Operators of a 1000 V DC breaker stand before this cover, which must be finger-safe (IP20) and show the handle's position. Datum (mm): x from centre line, u from lower end, h from panel.
- Case front: h 92, 76 wide, with a lip at x 33.3–35, u 54–101.3 that rises to h 96 inside the cover. Keep within u 31–149, clear of the case screws.
- Pilot holes for 2.9×13 screws: x 0/±31.4, u 39.7/115.5.
- Toggle: axis u 75.5, h 64. Grip at x 16.5, about 13.3 wide and 8 thick at the cover. ON 18.5° up, tripped 1.5° up, OFF 16.5° down; it must stop 2.65° past OFF.
- Toggle skirt: radius 33, hiding a live lever; ribs to radius 34.5, 11.1 and 14.3 either side of x 17.5.
- Trip button: x −25.8, u 51.7, oval 8.8×6.1; its 11×8.3 flange stops at h 96.5.
- A remote trip device will be fitted underneath later.
- 50,000 a year.

Fingers must not reach the live lever, yet the grip needs a long opening. The window is 14.4 × 34 mm, and a collar behind it follows the toggle's skirt at 0.4 mm, with relief for the ribs. The window's lower end also stops the toggle 2.65 degrees past OFF.

The cover is injection moulded in flame-retardant polycarbonate, which is tough enough for a part that hands and tools knock. It is cored from behind to a wall of mostly 2.2 mm, so that the stepped front, at h 98.5, 100 and 101, doesn't sink. Six screws hold it, as it must come off for the remote trip device.

The button's opening is 9.3 × 6.6 mm. That leaves 0.25 mm round the button and holds its flange back by 0.85 mm.

Marks for on, tripped and off are sunk 0.3 mm beside the window, level with the grip in each position, so they can't rub off like print.

The part in FreeCAD (millimetres):

```python
"""Face cover."""

import math

import FreeCAD as App
import Part
from FreeCAD import Vector

DRAFT, PLAY = 0.5, 0.2
TOP = 92
POLE = 17.5
FACE, FACE_H, BAND, BAND_H, BEZEL, BEZEL_H = (32, 127), 98.5, (45, 111.5), 100, (54, 101.3), 101
FACE_WALL, FACE_SEAT = 2.2, 96
FACE_SCREWS = [(x, u) for u in (39.7, 115.5) for x in (-31.4, 0, 31.4)]
GRIP_X = 16.5
WINDOW_W = 14.4
WINDOW_L = 34
BEZEL_W = 25.6
SKIRT_R = 33
SHED_H = 1.5
SHEDS_X = (11.1, 14.3)
BUTTON, BUTTON_L, BUTTON_W = (-25.8, 51.7), 8.8, 6.1
FLANGE_H = 94.5
FLANGE_T = 2
PIVOT = Vector(0, 75.5, 64)


def inset(start, end, taper):
    """How far a drafted side moves inwards between two levels."""
    return abs(end - start) * math.tan(math.radians(taper))


def joined(arcs):
    """A closed wire of arcs, with straight lines from each to the next."""
    edges = []
    for arc, following in zip(arcs, arcs[1:] + arcs[:1]):
        edges += [arc, Part.makeLine(arc.Vertexes[-1].Point, following.Vertexes[0].Point)]
    return Part.Wire(edges)


def rect_wire(x0, x1, y0, y1, z, r=0):
    if not r:
        return Part.makePolygon([Vector(x, y, z) for x, y in ((x0, y0), (x1, y0), (x1, y1), (x0, y1), (x0, y0))])
    corners = ((x1 - r, y1 - r, 0), (x0 + r, y1 - r, 90), (x0 + r, y0 + r, 180), (x1 - r, y0 + r, 270))
    return joined([Part.makeCircle(r, Vector(x, y, z), Vector(0, 0, 1), a, a + 90) for x, y, a in corners])


def oval_wire(l, w, place, z):
    x, y = place
    reach = (l - w) / 2
    return joined([Part.makeCircle(w / 2, Vector(x - reach, y, z), Vector(0, 0, 1), 90, 270),
                   Part.makeCircle(w / 2, Vector(x + reach, y, z), Vector(0, 0, 1), 270, 450)])


def rect(x0, x1, y0, y1, start, end, taper=0, r=0):
    """A block between two levels; a positive taper narrows it on the way."""
    d = inset(start, end, taper)
    return Part.makeLoft([rect_wire(x0, x1, y0, y1, start, r),
                          rect_wire(x0 + d, x1 - d, y0 + d, y1 - d, end, r - d if r else 0)], True, True)


def pane(w, l, place, start, end, taper=0, r=0):
    x, y = place
    return rect(x - w / 2, x + w / 2, y - l / 2, y + l / 2, start, end, taper, r)


def oval(l, w, place, start, end, taper):
    d = inset(start, end, taper)
    return Part.makeLoft([oval_wire(l, w, place, start), oval_wire(l - 2 * d, w - 2 * d, place, end)], True, True)


def discs(d, places, start, end, taper):
    """Round pegs from a level down to a lower one, narrowing on the way."""
    r = d / 2
    return [Part.makeCone(r - inset(start, end, taper), r, start - end, Vector(x, y, end)) for x, y in places]


def barrel(r, x0, x1):
    """A cylinder about the toggle's pivot, between two x."""
    return Part.makeCylinder(r, x1 - x0, Vector(x1, PIVOT.y, PIVOT.z), Vector(-1, 0, 0))


def round_top(solid, z, r):
    return solid.makeFillet(r, [e for e in solid.Edges if abs(e.CenterOfMass.z - z) < 0.001])


def triangle(*corners):
    points = [Vector(x, y, BEZEL_H) for x, y in corners]
    return Part.Face(Part.makePolygon(points + points[:1])).extrude(Vector(0, 0, -0.3))


window, mark_x = (GRIP_X, PIVOT.y), 26.5

face = round_top(rect(-37.8, 37.8, *FACE, TOP, FACE_H, 1, 1.5), FACE_H, 0.6)
band = round_top(rect(-37.85, 37.85, *BAND, TOP, BAND_H, 1), BAND_H, 0.5)
bezel = rect(GRIP_X - BEZEL_W / 2, GRIP_X + BEZEL_W / 2, *BEZEL, BAND_H, BEZEL_H, 10, 3.5)
cover = face.fuse(band).fuse(bezel).removeSplitter()
cover = cover.cut(rect(-35.6, 35.6, FACE[0] + FACE_WALL, FACE[1] - FACE_WALL, TOP, FACE_H - FACE_WALL, 1, 1))
cover = cover.cut(rect(-35.4, 35.4, BAND[0] + 1.5, BAND[1] - 1.5, TOP, BAND_H - FACE_WALL, 1, 1))

# screw bosses, button guide and the window's collar, which follows the skirt
for boss in discs(9, FACE_SCREWS, FACE_H - 1, TOP, 1):
    cover = cover.fuse(boss)
cover = cover.fuse(oval(BUTTON_L + 3.4, BUTTON_W + 3.4, BUTTON, BAND_H - 1, FLANGE_H + FLANGE_T, 1))
cover = cover.fuse(pane(WINDOW_W + 3.6, WINDOW_L + 3.6, window, BAND_H - 1, TOP + PLAY, 1, 1))
cover = cover.removeSplitter()
cover = cover.cut(barrel(SKIRT_R + 0.4, GRIP_X - 11, GRIP_X + 11))
for side in (-1, 1):
    x0, x1 = sorted((POLE + side * (SHEDS_X[0] - 1.2), POLE + side * (SHEDS_X[1] + 1)))
    cover = cover.cut(barrel(SKIRT_R + SHED_H + 0.35, x0, x1))

cover = cover.cut(pane(WINDOW_W, WINDOW_L, window, BEZEL_H, TOP, DRAFT))  # lets the toggle go a little past OFF, to reset
cover = cover.cut(oval(BUTTON_L + 0.5, BUTTON_W + 0.5, BUTTON, BAND_H, TOP, DRAFT))
for hole in discs(6.1, FACE_SCREWS, FACE_H, FACE_SEAT, 1) + discs(3.3, FACE_SCREWS, FACE_SEAT, TOP, DRAFT):
    cover = cover.cut(hole)
cover = cover.cut(rect(-28.8, -13.9, 101.9, 108.3, BAND_H, BAND_H - 0.6, r=0.6))

# the marks that the toggle is read by: a bar for on, a ring for off, a triangle for tripped
ring_at = Vector(mark_x, 64, BEZEL_H - 0.3)
for mark in (pane(0.7, 4.4, (mark_x, 86.6), BEZEL_H, BEZEL_H - 0.3),
             Part.makeCylinder(1.7, 0.3, ring_at).cut(Part.makeCylinder(1, 0.3, ring_at)),
             triangle((mark_x, 76), (mark_x + 1.9, 79.6), (mark_x - 1.9, 79.6))
             .cut(triangle((mark_x, 77.3), (mark_x + 0.9, 79), (mark_x - 0.9, 79)))):
    cover = cover.cut(mark)

result = cover.removeSplitter()
Part.show(result)
```
